- 200,000 a year, one for each light-proof 250 mL lab bottle. The cap clamps a sealing plug on the rim and keeps light off it.
- Datum: the bottle's rim, on the axis; heights are up from there.
- Neck: 35.5 mm diameter. Its single-start right-hand ridge has 3 mm pitch, 38.6 mm crest diameter, 0.8 mm crest width and 15 degree flanks, and runs 1.6 turns from -9.5 to -4.7 mm.
- Shoulder: leaves the neck at -15.9 mm, falling outward at 20 degrees. The cap mustn't touch it.
- Plug: flange 36.6 mm across and 1.2 mm thick, lying on the rim; the rim's flat runs from 31 to 33.6 mm diameter. The plug is hollow, about 28.6 mm inside, with a rounded edge.
- Tightened by a gloved hand to 2 N m, which gives 260 N and 0.2 mm of squeeze; off within two turns.
- Room: 63 mm across, up to 19 mm above the rim.
- Washed warm; rinsed with ethanol or bleach.

Black HDPE blocks light and takes the washing; injection moulding forms the thread and grip in one shot.

The inner ridge has a 37.2 mm crest, so it overlaps the neck's by 0.7 mm a side and lets the plug's flange through. Steep 15 degree flanks keep the load from spreading the skirt much. The ridge runs on up to the ceiling, because the core has to unscrew; the twelve outer ribs stop the cap turning with it, and later serve gloved fingers.

A flat ring, 34 mm across, presses the flange right over the rim. A short tapered spigot inside it enters the plug without gripping, so the plug stays behind when the cap comes off.

The top is recessed by 3.8 mm. That leaves a 1.8 mm floor where there would be 5.6 mm of solid plastic, and sinks the gate mark below the top. A groove outside the ring thins the top there to 2 mm. The outside has 1 degree of draft.

The model, in FreeCAD:

```python
"""Cap, from the foot of its skirt, which is 11.4 mm below the bottle's rim when the cap is tight."""

from math import pi, radians, sin, tan
import FreeCAD as App
import Part
from FreeCAD import Vector

DRAFT = tan(radians(1))
PITCH = 3
CAP_CREST_D = 37.2  # formed on a core that unscrews
CAP_ROOT_D = 39.2
CREST_W = 0.8
CREST_R = 0.3
FLANK = tan(radians(15))  # steep, so that the load hardly spreads the skirt
CAP_RIDGE_H = 1.4  # with the part that lies in the wall
RAMP = 30  # degrees, at both ends of a ridge
THREAD_Z = 0.9  # the cap's ridge starts this far above the foot of the skirt
CAP_H = 17
CAP_D = 45.6
CAP_EDGE_R = 1.8
BAND_D = 48
BAND_H = 3.8
BAND_R = 0.7
FOOT_R = 0.5
ROOT_R = 0.4
RECESS_D = 27
RECESS_DEPTH = 3.8
RECESS_R = 0.7
RIBS = 12
RIB_R = 1.1
RIB_TOP_R = 0.85
RIB_H = 12.5
PIP_D = 3.5  # the pad of the central gate
PIP_H = 0.3
DIMPLE_D = 2  # in the pad, where the gate is cut off
DIMPLE_H = 0.6
CAP_TOP = 2
CAP_FLOOR = 1.8
CAP_LEAD = 0.5
GROOVE_R = 1  # between skirt and seat
SEAT_D = 34
SPIGOT_D = 28.8  # at its root; it enters the plug's mouth
SPIGOT_H = 1
FLOOR_Z = CAP_H - RECESS_DEPTH
SEAT_Z = FLOOR_Z - CAP_FLOOR + SPIGOT_H  # the ring face that presses the plug's flange on the rim

ORIGIN = Vector(0, 0, 0)
Z_AXIS = Vector(0, 0, 1)


def outline(points, *fillets):
    """A closed wire through these (radius, height) points; each fillet is a radius and its corners."""
    radii = {point: radius for radius, *corners in fillets for point in corners}
    vectors = [Vector(r, 0, z) for r, z in points]
    arcs, ends = [], []
    for i, point in enumerate(points):
        corner = vectors[i]
        if point not in radii:
            arcs.append(None)
            ends.append((corner, corner))
            continue
        radius = radii[point]
        back = (vectors[i - 1] - corner).normalize()
        ahead = (vectors[(i + 1) % len(vectors)] - corner).normalize()
        half = back.getAngle(ahead) / 2
        start = corner + back * (radius / tan(half))
        end = corner + ahead * (radius / tan(half))
        middle = corner + (back + ahead).normalize() * (radius / sin(half) - radius)
        arcs.append(Part.Arc(start, middle, end).toShape())
        ends.append((start, end))
    edges = []
    for i, arc in enumerate(arcs):
        if arc:
            edges.append(arc)
        edges.append(Part.LineSegment(ends[i][1], ends[(i + 1) % len(ends)][0]).toShape())
    return Part.Wire(edges)


def ridge(crest_d, height, way, turns):
    """A thread ridge that starts on -X at z = 0 and points outward (way = 1) or inward (-1)."""
    crest_r = crest_d / 2
    root_r, root_w = crest_r - way * height, CREST_W + 2 * FLANK * height
    crest = [(crest_r, CREST_W / 2), (crest_r - way * 2 * DRAFT * CREST_W, -CREST_W / 2)]  # with draft
    section = outline([(root_r, root_w / 2), *crest, (root_r, -root_w / 2)], (CREST_R, *crest))
    thread = Part.makeHelix(PITCH, turns * PITCH, crest_r).makePipeShell([section], True, True)
    # Both ends ramp down into the wall.
    for turn, end in ((0, -1), (turns, 1)):
        at = App.Placement(ORIGIN, App.Rotation(Z_AXIS, 360 * turn)) * App.Placement(
            Vector(root_r + way * 0.1, 0, turn * PITCH), App.Rotation(Z_AXIS, way * end * RAMP))
        box = Part.makeBox(2 * height, 6 * height, PITCH, Vector(way * height - height, -3 * height, -PITCH / 2))
        thread = thread.cut(box.transformed(at.toMatrix()))
    return thread.rotated(ORIGIN, Z_AXIS, 180)


def grip_rib():
    tip = (RIB_R - DRAFT * RIB_H, RIB_H)
    profile = outline([(0, FOOT_R), (RIB_R, FOOT_R), tip, (0, RIB_H)], (RIB_TOP_R, tip))
    return Part.Face(profile).revolve(ORIGIN, Z_AXIS, 360)


ceiling_z = CAP_H - CAP_TOP
foot, band, ledge = (BAND_D / 2, 0), (BAND_D / 2 - DRAFT * BAND_H, BAND_H), (CAP_D / 2, BAND_H)
edge = (CAP_D / 2 - DRAFT * (CAP_H - BAND_H), CAP_H)
recess = [(RECESS_D / 2, CAP_H), (RECESS_D / 2 - 3 * DRAFT * RECESS_DEPTH, FLOOR_Z)]
spigot = [(SPIGOT_D / 2 - SPIGOT_H, SEAT_Z - SPIGOT_H), (SPIGOT_D / 2, SEAT_Z)]
groove = [(SEAT_D / 2 + DRAFT * (ceiling_z - SEAT_Z), ceiling_z), (CAP_ROOT_D / 2 - DRAFT * ceiling_z, ceiling_z)]
mouth = [(CAP_ROOT_D / 2, CAP_LEAD), (CAP_ROOT_D / 2 + CAP_LEAD, 0)]
rib = grip_rib()
# The ridge runs on into the ceiling, so that the core can unscrew.
thread = ridge(CAP_CREST_D, CAP_RIDGE_H, -1, (ceiling_z + CREST_W - THREAD_Z) / PITCH)
thread = thread.translated(Vector(0, 0, THREAD_Z))
profile = outline(
    [foot, band, ledge, edge, *recess, (0, FLOOR_Z), (0, SEAT_Z - SPIGOT_H), *spigot, (SEAT_D / 2, SEAT_Z),
     *groove, *mouth],
    (FOOT_R, foot),
    (BAND_R, band),
    (ROOT_R, ledge, *spigot),
    (CAP_EDGE_R, edge),
    (RECESS_R, *recess),
    (GROOVE_R, *groove),
)
cap = Part.Face(profile).revolve(ORIGIN, Z_AXIS, 360)
cap = cap.fuse(thread).removeSplitter()
rib = rib.translated(Vector(CAP_D / 2, 0, 0))
cap = cap.fuse([rib.rotated(ORIGIN, Z_AXIS, 360 * i / RIBS) for i in range(RIBS)]).removeSplitter()
cap = cap.fuse(Part.makeCone(PIP_D / 2, PIP_D / 2 - PIP_H, PIP_H, Vector(0, 0, FLOOR_Z))).removeSplitter()
cap = cap.cut(Part.makeCone(0, DIMPLE_D / 2, DIMPLE_H, Vector(0, 0, FLOOR_Z + PIP_H - DIMPLE_H)))

result = cap
Part.show(result)
```
